To open a bed rail's lock, an adult squeezes a sliding collar up toward this fixed part, pressing on it with the thumb, at worst with 150 N. It sits on an upright 16.1 mm tube; heights are from the hinge axis. A 4.3 mm cross hole at 102 mm takes a 4 mm rivet with 21 mm grip and 7 mm heads. A 20.5 mm spring presses up against the part at 63 mm. The collar's round pocket is 22.2 mm wide there, with two keyways a quarter turn from the rivet, 3 mm wide and 25 mm across at their ends, which lie at 50 mm. The collar must rise 13 mm, guided and then stopped by this part. Its top is at 69 mm when down, and its finger flange reaches 37 mm to one side. A fabric cover begins at 110 mm on the tube; below that, its back panel hangs down past one side of the finger flange, about 17 mm from the tube's axis. 120,000 are made a year.

The part is a sleeve with a flange and two keys, injection moulded in PA6-GF30. It is parted at the flange, 91 mm up, where two bore cores meet; bore, sleeve and keys all have draft from there.

The sleeve is 22 mm wide at the flange and runs from 63 to 109 mm, so its foot seats the spring inside the collar's pocket. The keys are 25 mm across at the flange and 24.4 mm at the foot, which keeps 1.1 mm of engagement in the keyways. Their ends meet the keyways' ends after 13 mm.

The egg-shaped flange reaches 37 mm, the same as the finger flange below it, and is 3.5 mm thick. With 150 N acting 15 mm out from the sleeve, it sees about 38 MPa. Its sides lie at most 16.5 mm from the tube's axis, so they clear the cover's back panel. Small flats beside the rivet's hole bring the width down to the 21 mm grip.

CAD program (FreeCAD, mm):

```python
"""Thumb grip."""

import math

import FreeCAD as App
import Part
from FreeCAD import Vector

TUBE_D = 16
PLAY = 0.4
DRAFT = 0.6
FLANGE_R, FLANGE_TIP_R, FLANGE_REACH, FLANGE_T = 16.5, 11, 37, 3.5
GRIP_D, GRIP_FLANGE_Z, GRIP_TOP, GRIP_RIVET_Z = 22, 91, 109, 102
GRIP_FOOT = 63
KEY_W, KEY_R = 3, 12.5
RIVET_HOLE = 4.3
RIVET_GRIP = 21
RIVET_SPOT = 7.6


def rivet_seat(length=TUBE_D):
    """Half of a rivet's hole along X, with the flat for its head."""
    hole = Part.makeCylinder(RIVET_HOLE / 2, RIVET_GRIP / 2)
    spot = Part.makeCylinder(
        RIVET_SPOT / 2, length - RIVET_GRIP / 2, Vector(0, 0, RIVET_GRIP / 2)
    )
    # this turn lays Z along X, and puts the seams at the side, along Y
    return hole.fuse(spot).rotated(Vector(0, 0, 0), Vector(1, 1, 1), 120)


def egg(z, root_r, tip_r, reach):
    """The outline of a finger flange, which points along X."""
    sine = (root_r - tip_r) / (reach - tip_r)
    cosine = (1 - sine**2) ** 0.5
    ax, ay = sine * root_r, cosine * root_r
    bx, by = sine * tip_r + reach - tip_r, cosine * tip_r
    a, b = Vector(ax, ay, z), Vector(bx, by, z)
    c, d = Vector(bx, -by, z), Vector(ax, -ay, z)
    return Part.Wire(
        [
            Part.LineSegment(a, b).toShape(),
            Part.Arc(b, Vector(reach, 0, z), c).toShape(),
            Part.LineSegment(c, d).toShape(),
            Part.Arc(d, Vector(-root_r, 0, z), a).toShape(),
        ]
    )


def drafted_rod(d, foot, middle, top, draft):
    """A round rod of diameter d at the middle, drafted towards both ends."""
    slope = math.tan(math.radians(draft))
    outline = Part.makePolygon(
        [
            Vector(0, 0, foot),
            Vector(d / 2 - (middle - foot) * slope, 0, foot),
            Vector(d / 2, 0, middle),
            Vector(d / 2 - (top - middle) * slope, 0, top),
            Vector(0, 0, top),
            Vector(0, 0, foot),
        ]
    )
    return Part.Face(outline).revolve(Vector(0, 0, 0), Vector(0, 0, 1), 360)


def flanged_sleeve(d, foot, flange_z, top):
    outline = egg(flange_z - FLANGE_T / 2, FLANGE_R, FLANGE_TIP_R, FLANGE_REACH)
    flange = Part.Face(outline).extrude(Vector(0, 0, FLANGE_T))
    rims = [e for e in flange.Edges if e.BoundBox.ZLength < 0.1]
    flange = flange.makeFillet(1.2, rims)
    sleeve = flange.fuse(drafted_rod(d, foot, flange_z, top, DRAFT)).removeSplitter()
    # the two circles where the sleeve meets the flange
    roots = App.BoundBox(
        -d / 2 - 1, -d / 2 - 1, flange_z - FLANGE_T / 2 - 0.5,
        d / 2 + 1, d / 2 + 1, flange_z + FLANGE_T / 2 + 0.5,
    )
    return sleeve.makeFillet(
        0.8, [e for e in sleeve.Edges if roots.isInside(e.BoundBox)]
    )


def grip_bore():
    return drafted_rod(TUBE_D + PLAY, GRIP_FOOT, GRIP_FLANGE_Z, GRIP_TOP, -DRAFT)


def key_outline(x, y, z):
    """A rectangle from -x to x and from -y to y."""
    return Part.makePolygon(
        [
            Vector(-x, -y, z),
            Vector(x, -y, z),
            Vector(x, y, z),
            Vector(-x, y, z),
            Vector(-x, -y, z),
        ]
    )


# two keys guide the collar
inset = (GRIP_FLANGE_Z - GRIP_FOOT) * math.tan(math.radians(DRAFT))
lower_keys = Part.makeLoft(
    [
        key_outline(KEY_W / 2 - inset, KEY_R - inset, GRIP_FOOT),
        key_outline(KEY_W / 2, KEY_R, GRIP_FLANGE_Z),
    ],
    True,
)
top_inset = (GRIP_TOP - GRIP_FLANGE_Z) * math.tan(math.radians(DRAFT))
upper_keys = Part.makeLoft(
    [
        key_outline(KEY_W / 2, KEY_R, GRIP_FLANGE_Z),
        key_outline(KEY_W / 2 - top_inset, KEY_R - top_inset, GRIP_TOP),
    ],
    True,
)

seat = rivet_seat()
seat.translate(Vector(0, 0, GRIP_RIVET_Z))

result = (
    flanged_sleeve(GRIP_D, GRIP_FOOT, GRIP_FLANGE_Z, GRIP_TOP)
    .fuse(lower_keys)
    .fuse(upper_keys)
    .removeSplitter()
    .cut(grip_bore())
    .cut(seat)
    .cut(seat.rotated(Vector(0, 0, 0), Vector(0, 0, 1), 180))
    .removeSplitter()
)
Part.show(result)
```
